Two straight members run along the upper sides of a drone's pod and tie its frames together; this is the brief for one, 80 a year. Measured aft from the front face of the first frame, it is bonded into four plywood frames at 0–6, 284–294, 774–783 and 1,167–1,176 mm. An equipment shelf lies on top of it and is held by M4 screws at 28 and 246 mm. The engine's support is bolted down on it by M6 screws at 1,201 and 1,241 mm. At 3.8 g the overhung engine, 11 kg, pulls it lengthwise with about 0.8 kN. Each M6 screw has a 10 mm bush round it, which is put in from below and must bear under the upper face.

The pull is small: 0.8 kN on a 20 × 20 × 1.2 mm box tube of aluminium 6061-T6, 70 mm² in section at its largest holes, is 11 MPa, and the alloy yields at about 240 MPa. What counts is flat faces, for the shelf, the engine support and the glue in the frames, so I choose square tube over round. It weighs about 0.3 kg.

It is sawn to 1,258 mm, which starts it flush with the first frame and leaves 17 mm behind the last screw. All holes are drilled in a jig, so that they line up with the shelf and the engine support.

The two M4 holes are 4.5 mm and go straight through. At the M6 screws the upper wall has a 6.6 mm hole, but the lower wall is opened to 10.2 mm. The bush passes it and stops against the upper wall, so the screw can be drawn tight without crushing the tube.

The part in CadQuery (millimetres):

```python
"""Upper longeron."""

import cadquery as cq

BATTERY_FRAME_Y = -646
LONGERON = 20
LONGERON_WALL = 1.2
LONGERON_END = 612
LONGERON_BUSH = (10, 1.5)  # diameter, wall; it stands in the tube round each M6 screw, and takes its pull
ENGINE_BEARER_BOLTS_Y = (555, 595)
SHELF_SCREWS_Y = (-618, -400)

CLEAR = {3: 3.4, 4: 4.5, 5: 5.5, 6: 6.6, 8: 9}
LONGERON_L = LONGERON_END - BATTERY_FRAME_Y

top = cq.Workplane("XY", origin=(-BATTERY_FRAME_Y, 0, LONGERON / 2))
bottom = cq.Workplane("XY", origin=(-BATTERY_FRAME_Y, 0, -LONGERON / 2))
shelf_screws = [(y, 0) for y in SHELF_SCREWS_Y]
bearer_bolts = [(y, 0) for y in ENGINE_BEARER_BOLTS_Y]

tube = (
    cq.Workplane("YZ")
    .rect(LONGERON, LONGERON)
    .rect(LONGERON - 2 * LONGERON_WALL, LONGERON - 2 * LONGERON_WALL)
    .extrude(LONGERON_L)
)
tube = tube.copyWorkplane(top).pushPoints(shelf_screws).hole(CLEAR[4], LONGERON)
tube = tube.copyWorkplane(top).pushPoints(bearer_bolts).hole(CLEAR[6], LONGERON)

# The lower wall is opened for the bush of an M6 screw.
bush_holes = bottom.pushPoints(bearer_bolts).circle((LONGERON_BUSH[0] + 0.2) / 2).extrude(8)

result = tube.cut(bush_holes)
```
